Design the lower, three-legged part of a 50 Hz transformer core. A coil drops over its centre leg, and a straight yoke then closes the top.

- Coil former: bore 40.45 x 53.45 mm at its narrowest, 59.5 mm long, with flanges 78 mm wide across the legs.
- The windings work at 0.63 V per turn. Keep the centre leg at or below 1.4 T.
- The yoke, 120 x 53 mm in plan, is welded to the outer legs along the joint line on both outer side faces. The bead must not stand out.
- The underside rests on a steel seat 112 mm wide and is welded to it at both ends.
- No weld or fastener may form a closed turn around the flux.
- Overall width up to 135 mm.
- Core loss must stay near 12 W for about 3.7 kg of core, yoke included.
- Yearly need: 20,000.

Alternating flux calls for thin insulated sheets. I use 0.5 mm M400-50A, blanked and interlocked in a progressive die to a 53 mm stack.

The centre leg is 40 mm wide to fill the bore. With 96% iron it has 2,035 mm², so 0.63 / (4.44 x 50 x 0.002035) = 1.39 T. Each outer leg and the back carry half the flux, so they are 20 mm wide. The windows are 20 x 60 mm: 1 mm beside each flange and 0.5 mm over the former's length. Two such E's, laid leg to leg, leave two 20 x 120 mm yokes in their windows, so little steel is wasted.

A shallow groove, 1.5 mm deep, runs across the sheets at the top of each outer face and takes the yoke's weld. Chamfers of 3.5 mm at the bottom corners open a space for the seat's welds. All seams lie on outer faces. There is a 7 mm hole in each bottom corner.

CAD program (build123d, mm):

```python
"""E stack."""

from build123d import *

CORE_W = 120
STACK = 53
LIMB = CORE_W / 6
WINDOW_H = 3 * LIMB
E_H = LIMB + WINDOW_H
CORE_HOLE, CORE_CHAMFER = 7, 3.5
WELD_R, WELD_DEPTH = 5, 1.5

with BuildPart() as stack:
    with BuildSketch(Plane.XZ) as sheet:
        Rectangle(CORE_W, E_H, align=(Align.CENTER, Align.MIN))
        chamfer(sheet.vertices().group_by(Axis.Y)[0], CORE_CHAMFER)
        with Locations((0, LIMB + WINDOW_H / 2)), GridLocations(3 * LIMB, 0, 2, 1):
            Rectangle(LIMB, WINDOW_H, mode=Mode.SUBTRACT)
        with Locations((0, LIMB / 2)), GridLocations(CORE_W - LIMB, 0, 2, 1):
            Circle(CORE_HOLE / 2, mode=Mode.SUBTRACT)
        with Locations((0, E_H)), GridLocations(CORE_W + 2 * (WELD_R - WELD_DEPTH), 0, 2, 1):
            Circle(WELD_R, mode=Mode.SUBTRACT)  # groove for the TIG seam
    extrude(amount=STACK / 2, both=True)

result = stack.part
```
